The rope drum of a tool balancer turns on two 6004 bearings, whose outer faces lie 52 and 98 mm behind the housing's front joint, and it must keep the rope's pull within 10% over 1.5 m for tools of 147 to 216 N while its spring adds 1.6 N m a turn. The 4.8 mm rope ends in a swaged stop, 10 x 20, and enters a guide at radius 45, depth 88 when wound in; from there the guide runs outward and forward at 45°. A spring cartridge bolts to the front at depth 36 with six M6 on radius 88, and its lid, radius 77.5, reaches back to depth 50; a 9.9 mm lock pin on radius 30 enters the rear face by 5 mm, at steps of 60°. The housing leaves a radius of 98 at depth 43, narrowing evenly to 41 at depth 100; 4,000 are made a year.

The pull stays even if the radius grows with the torque. At 9 mm a turn, 1.6 N m / 9 mm = 178 N, close to the middle of the range. The groove therefore runs from radius 45 to 79.5 in 3.83 turns, moving 8.5 mm forward in each.

At the end of that travel another 1.5 turns are still on the drum and take about 60% of the pull by friction at 0.1. Behind them the rope's stop lies in a closed socket, reached through a keyhole, and an M5 plug keeps it there when the rope is slack.

A spiral groove on a cone suits die casting in A380 with side slides. The cone is hollow, with six ribs from hub to shell. The bearing seats are bored to 41.98 mm, tight because the outer rings turn with the drum. A bored recess centres the cartridge's lid. The six M6 holes are spaced unevenly to miss the sunk last turn, and the six lock holes are cast 7 mm deep.

The model, in build123d:

```python
"""Drum."""

import math
from functools import cache
from build123d import *

DRAFT = 1.5
HOME_R, HOME_Y = 45, 88  # where the rope leaves the drum when it is wound in
RISE, LEAD, ROPE_TURNS, DEAD_TURNS = 9, 8.5, 16 / 3, 1.5  # a turn of the groove steps RISE outward and LEAD forward
GROOVE_R, GROOVE_FLARE, GROOVE_LIP = 2.6, 6, 25
ANCHOR_R, ANCHOR_Y, ANCHOR_WALL = 84.5, 43, (155, 228)  # the last turn sinks into the rim, so that the rope's stop lies buried
GROOVE = [(0, ANCHOR_R, ANCHOR_Y), (1 / 6, 87, 47), (1 / 2, 87, 49), (1, 82.5, 53.3),  # turns from the anchor, radius, depth; the dead turns lie closer
          *[(t, HOME_R + RISE * (ROPE_TURNS - t), HOME_Y - LEAD * (ROPE_TURNS - t)) for t in (DEAD_TURNS, ROPE_TURNS + 1)]]
DRUM_R, DRUM_SMALL_R, DRUM_FRONT, DRUM_RIM, DRUM_REAR, HUB_FRONT = 96, 38, 36, 6, 98, 52
BEARING_D = 42
BEARING_W = 12
LEAD_IN = 0.8
BEARING_SEAT = BEARING_D - 0.02
CASE_BOLT_R, CASE_BOLTS = 88, (25, 85, 145, 250, 275, 325)  # none stands where the groove is sunk
STOP_SLEEVE_D = 10
ANCHOR_L = 14
PLUG_D = 5
PLUG_L = 10
PLUG_R = 84
PLUG_ANGLE = 160
PLUG_LEAN = 55
LOCK_R = 30
LOCK_ANGLE = 30
LOCK_D = 10
CASE_R = 76
CASE_T = 1.5
LID_REAR = 50
CASE_OUT = CASE_R + CASE_T
PILOT_R = CASE_OUT + 0.15  # the drum centres the cartridge by its lid


def polar(r, angle):
    return r * math.cos(math.radians(angle)), r * math.sin(math.radians(angle))


def level(z):
    return Plane.XY.offset(z)


FRONT = Rot(90, 0, 0)
ANCHOR = Rot(0, 0, 180) * Pos(ANCHOR_R, 0, ANCHOR_Y) * FRONT
PLUG = Rot(0, 0, PLUG_ANGLE) * Pos(PLUG_R, 0, ANCHOR_Y) * Rot(0, PLUG_LEAN, 0)
BASE = (Align.CENTER, Align.CENTER, Align.MIN)
TOP = (Align.CENTER, Align.CENTER, Align.MAX)


def outline(corners):
    """A face through corners (x, y) or (x, y, radius)."""
    with BuildSketch() as face:
        Polygon(*[c[:2] for c in corners], align=None)
        for x, y, r in (c for c in corners if len(c) == 3):
            fillet(face.vertices().sort_by_distance((x, y, 0))[0], r)
    return face.sketch


def turned(profile):
    """A solid about z from corners (r, z) or (r, z, radius)."""
    with BuildPart() as solid:
        with BuildSketch(Plane.XZ):
            add(outline(profile))
        revolve()
    return solid.part


def groove_at(turns):
    """The rope's radius and depth, so many turns from the anchor."""
    (t0, *near), (t1, *far) = next(pair for pair in zip(GROOVE, GROOVE[1:]) if turns <= pair[1][0])
    return tuple(a + (b - a) * (turns - t0) / (t1 - t0) for a, b in zip(near, far))


def spiral(section, sixth):
    """A section, drawn about the rope's middle, led along one sixth of a turn of the groove, counted from the anchor."""
    turns = [(sixth + k / 4) / 6 for k in range(5)]
    return Solid.make_loft([Rot(0, 0, 180 + 360 * t) * FRONT * Pos(groove_at(t)) * section.wire() for t in turns])


def groove_section(lip, opening):
    """The groove's round floor ends so many degrees short of its rear side, and from there the wall opens by an angle."""
    with BuildSketch() as section:
        with BuildLine():
            floor = CenterArc((0, 0), GROOVE_R, 90 + lip, 180 - lip - GROOVE_FLARE)
            Polyline(floor @ 1, floor @ 1 + polar(14, -GROOVE_FLARE), floor @ 0 + polar(14, opening), floor @ 0)
        make_face()
    return section


def lock_holes():
    with BuildPart() as holes, Locations((0, 0, DRUM_REAR)), PolarLocations(LOCK_R, 6, -LOCK_ANGLE):
        Cone(LOCK_D / 2 + 0.2, LOCK_D / 2 + 0.5, 7, align=TOP)
    return holes.part


@cache
def drum_casting():
    envelope = turned([(0, DRUM_FRONT - 0.5), (DRUM_R, DRUM_FRONT - 0.5), (DRUM_R, DRUM_FRONT + DRUM_RIM, 2), (DRUM_SMALL_R, DRUM_REAR), (0, DRUM_REAR)])
    with BuildPart() as hollow:
        add(turned([(0, 35), (90, 35), (33, 92, 2), (25.5, 92, 1), (24.5, HUB_FRONT - 0.5), (0, HUB_FRONT - 0.5)]))
        with BuildSketch(*[Plane.XZ.rotated((0, 0, a)) for a in (30, 90, 150)]):  # six ribs
            Polygon((-1, HUB_FRONT + 1), (1, HUB_FRONT + 1), (2, DRUM_REAR), (-2, DRUM_REAR), align=None)
        extrude(amount=DRUM_R, both=True, mode=Mode.SUBTRACT)
        with BuildSketch(level(HUB_FRONT)), Locations([Rot(0, 0, a) for a in CASE_BOLTS]):  # the bolts' bosses narrow toward the lid
            add(outline([(PILOT_R - 1, -2, 1), (CASE_BOLT_R + 4, -8, 1), (CASE_BOLT_R + 4, 8, 1), (PILOT_R - 1, 2, 1)]))
        extrude(amount=-16, taper=DRAFT, mode=Mode.SUBTRACT)
        with BuildSketch(Plane.XZ.rotated((0, 0, ANCHOR_WALL[0]))):  # the wall under the sunk groove and the anchor
            Polygon((PILOT_R - 0.2, 34), (DRUM_R, 34), (PILOT_R - 0.8, HUB_FRONT), align=None)
        revolve(revolution_arc=ANCHOR_WALL[1] - ANCHOR_WALL[0], mode=Mode.SUBTRACT)
    sunk, chamfered = groove_section(GROOVE_FLARE, GROOVE_FLARE), groove_section(GROOVE_LIP, 45)
    with BuildPart() as socket:  # a keyhole: the stop goes in at the mouth and is drawn into a socket whose slit passes only the rope
        wide, mouth = STOP_SLEEVE_D + 0.3, 45
        Cone(wide / 2, wide / 2 + 0.25, ANCHOR_L, align=BASE)
        extrude(sunk.sketch, amount=ANCHOR_L + mouth, dir=(0, 0, 1), taper=-1)
        with BuildSketch(level(ANCHOR_L + mouth)), Locations(polar(10, 45)):
            SlotCenterToCenter(20, wide + 2.2, rotation=45)
        extrude(amount=-mouth, taper=1)
    with BuildPart() as drum:
        add(envelope, rotation=(0, 0, 100))
        add(hollow.part, mode=Mode.SUBTRACT)
        seat = BEARING_D / 2
        add(turned([(0, HUB_FRONT - 1), (seat - 0.3, HUB_FRONT - 1), (seat - 0.7, HUB_FRONT + BEARING_W - 0.5), (seat - 2, HUB_FRONT + BEARING_W - 0.5),
                    (seat - 2.8, DRUM_REAR - BEARING_W + 0.5), (seat - 0.7, DRUM_REAR - BEARING_W + 0.5), (seat - 0.3, DRUM_REAR), (0, DRUM_REAR)]), mode=Mode.SUBTRACT)
        add(lock_holes(), mode=Mode.SUBTRACT)
        with Locations([(*polar(CASE_BOLT_R, a), DRUM_FRONT - 0.5) for a in CASE_BOLTS]):
            Cone(2.3, 1.9, 7, align=BASE, mode=Mode.SUBTRACT)
        for sixth in range(round(6 * ROPE_TURNS) + 1):
            add(spiral(chamfered if sixth else sunk, sixth), mode=Mode.SUBTRACT)
        add(ANCHOR * socket.part, mode=Mode.SUBTRACT)
    return drum.part


PILOT = [(PILOT_R + 2, DRUM_FRONT), (PILOT_R, DRUM_FRONT + 2), (PILOT_R, LID_REAR - 1.5), (PILOT_R - 2, LID_REAR + 0.5), (PILOT_R - 3.5, LID_REAR + 0.5)]
SEATS = [[(BEARING_SEAT / 2 + LEAD_IN / 2, mouth), (BEARING_SEAT / 2, mouth + way * LEAD_IN), (BEARING_SEAT / 2, mouth + way * BEARING_W)]
         for mouth, way in ((HUB_FRONT, 1), (DRUM_REAR, -1))]  # housing seats 6004


def bore(profile):
    """The room inside a bore's profile."""
    return turned([(0, profile[0][1]), *profile, (0, profile[-1][1])])


with BuildPart() as drum:
    add(drum_casting())
    split(bisect_by=level(DRUM_FRONT))
    with Locations((0, 0, HUB_FRONT)):
        Cylinder(LOCK_R, 1, align=TOP, mode=Mode.SUBTRACT)
    for profile in (PILOT, *SEATS):
        add(bore(profile), mode=Mode.SUBTRACT)
    with Locations([polar(CASE_BOLT_R, a) for a in CASE_BOLTS]):
        Hole(3)  # M6
    with Locations(PLUG):
        Cylinder(PLUG_D / 2, 3 * PLUG_L, mode=Mode.SUBTRACT)  # M5

result = drum.part
```
